At each end of a linear drive's travel, a rubber buffer has to be carried on the end of an M5 stud and take blows of about 360 N along the stud's axis. The buffer is 6.4 mm in diameter where it leaves this piece and widens to 7.1 mm over the 1.5 mm that sit inside; behind, a thin M5 nut is jammed against the piece, and the distance from the buffer's exit face to that nut is 5.5 mm. A spanner must hold the piece while the nut is tightened, the nearest neighbour is a rail 8 mm from the axis, and 10,000 are needed a year.

The spanner decides the blank: hexagon bar, 8 mm across flats, needs no milling and stays 3.4 mm clear of the rail at its corners. It is turned, bored, tapped and parted off in free-cutting steel, then zinc plated.

The buffer's seat is a dovetail, 6.2 mm at the neck and 6.9 mm at its floor, 1.5 mm deep. That is 0.2 mm tighter than the rubber, so the buffer is squeezed and can't fall out. A 0.2 mm chamfer at the mouth helps it in. At the seat's floor 0.55 mm of wall is left under the flats. That is thin, and the blow reaches it too, since rubber shut in a seat pushes sideways about as hard as it pushes on the floor. 360 N on the neck's 30 mm² is 12 MPa, and 12 x 3.45 / 0.55 makes 75 MPa of hoop stress in the wall. Cold-drawn bar of this steel yields at about 400 MPa, so the wall holds.

The M5 thread runs from the back to the seat, which leaves 4 mm of it, or five turns. The stud can come up flush with the floor and back the rubber.

The model, in CadQuery:

```python
"""Stop head. The buffer's seat opens at x = 0."""

from math import cos, radians, sin, tan
import cadquery as cq

STROKE = 500
LENGTH = 625
LEAD_IN = 0.3
CAP_L = 16
BARREL_L = LENGTH - 2 * CAP_L
SLIDE_L = 65
STOP_AF = 8
LOCK_NUT_H = 4
JAM_NUT_H = 2.5
BUFFER_D = 6.4
BUFFER_OUT = 1.5
STOP_THREAD = 5
STOP_RESERVE = 0.5
BUFFER_IN, BUFFER_FOOT_D, BUFFER_GRIP, BUFFER_MOUTH = 1.5, 7.1, 0.2, 0.2  # a dovetail keeps the buffer in the head
STOP_HEAD_L = (BARREL_L - STROKE - SLIDE_L) / 2 - LOCK_NUT_H - STOP_RESERVE - JAM_NUT_H - BUFFER_OUT


def turned(points):
    """A round piece from its half section (x, radius), revolved about X."""
    return cq.Workplane("XY").polyline(points).close().revolve(360, (0, 0, 0), (1, 0, 0))


def hexagon_blank(length):
    """Hexagon bar with both ends chamfered to the flats, from x = 0 on."""
    r, corner = STOP_AF / 2, STOP_AF / 2 + 1
    rise = (corner - r) * tan(radians(30))
    tip = r / cos(radians(30))
    hexagon = [(tip * cos(radians(a)), tip * sin(radians(a))) for a in range(0, 360, 60)]
    return (
        cq.Workplane("YZ")
        .polyline(hexagon)
        .close()
        .extrude(length)
        .intersect(turned([(0, 0), (0, r), (rise, corner), (length - rise, corner), (length, r), (length, 0)]))
    )


def buffer_seat():
    """A dovetail with a chamfered mouth, from x = 0 inward."""
    neck = (BUFFER_D - BUFFER_GRIP) / 2
    return [(0, neck + BUFFER_MOUTH), (BUFFER_MOUTH, neck), (BUFFER_IN, (BUFFER_FOOT_D - BUFFER_GRIP) / 2)]


head = (
    hexagon_blank(STOP_HEAD_L)
    .cut(turned([(0, 0), *buffer_seat(), (BUFFER_IN, 0)]))
    .faces(">X")
    .workplane(origin=(0, 0, 0))
    .cskHole(STOP_THREAD, STOP_THREAD + 2 * LEAD_IN, 90)
)

result = head
```
